- Joins a gripper's cylinder to the two side plates that carry its jaws, and sets the gap between them.
- Datum: the cylinder's front face and axis.
- Cylinder: two M4 threads 21 mm apart, 10.5 mm deep, on the mid-plane. An 8.03 mm bush stands 3 mm out on the axis, and a 5.97 mm rod slides through it.
- Plates: 32 mm wide, inner faces 16 mm apart and parallel. Each is held by two countersunk M5 × 8 screws, 11.3 mm ahead of the datum and 19.5 mm apart, that reach to 2.5 mm from the mid-plane.
- Moving links come back to 18.9 mm ahead of the datum.
- A 100 N knock, 46.2 mm behind the datum, bends the joint in the thickness direction.
- Air in the cylinder pulls it away from the plates with up to 141 N.
- 3,000 are needed each year.

The jaws' end play depends on the plates being parallel, so the block is milled all over from 6061-T6 and anodised. It measures 16 × 32 × 16 mm and stays 2.9 mm clear of the links.

An 8.1 mm bore slips over the bush and centres the block, so the M4 holes can be a loose 4.5 mm. Their screws sink into 90 degree countersinks in the front face, out of the links' way. The knock makes 4.62 N m; over the 8 mm from screws to edge that adds 578 N to the air's 141 N, and two M4 screws share the 719 N.

The plate screws have to sit almost over the M4 screws, so the M5 threads run into the M4 holes. The M5 × 8 screws end 0.5 mm short of the M4 shanks. A longer one would hit them, so the length mustn't be changed in service. Each M5 thread starts in a small countersink that takes the tip of the screw's cone.

The model, in build123d:

```python
"""Spacer block. The face on the barrel at x = 0; the bush centres it."""

from build123d import *

M3, M4, M5 = 3, 4, 5
CLEARANCE = {M3: 3.4, M4: 4.5}
LEAD_IN = 0.3
WIDTH = 32
TIE_PITCH = 21
BUSH_D = 8
BLOCK_LENGTH, BLOCK_HEIGHT = 16, 16
BLOCK_BORE = BUSH_D + 0.1  # slips over the end of the bush
PLATE_SCREW_AT = 11.3
PLATE_SCREW_PITCH = 19.5
BLOCK_SINK_D = 5.8
TIE_SINK_D = 9
SIDES = (-1, 1)
PLATE_SCREWS = [(-PLATE_SCREW_AT, side * PLATE_SCREW_PITCH / 2) for side in SIDES]

front = Plane((-BLOCK_LENGTH, 0, 0), x_dir=(0, 1, 0), z_dir=(-1, 0, 0))
with BuildPart() as block:
    Box(BLOCK_LENGTH, WIDTH, BLOCK_HEIGHT, align=(Align.MAX, Align.CENTER, Align.CENTER))
    with Locations(Plane.YZ, front):
        CounterSinkHole(BLOCK_BORE / 2, BLOCK_BORE / 2 + LEAD_IN, counter_sink_angle=90)
    with Locations(front), GridLocations(TIE_PITCH, 0, 2, 1):
        CounterSinkHole(CLEARANCE[M4] / 2, TIE_SINK_D / 2, counter_sink_angle=90)
    for side in SIDES:
        with Locations(Plane((0, 0, side * BLOCK_HEIGHT / 2), x_dir=(1, 0, 0), z_dir=(0, 0, side))), Locations(*PLATE_SCREWS):
            CounterSinkHole(M5 / 2, BLOCK_SINK_D / 2, counter_sink_angle=90)

result = block.part
```
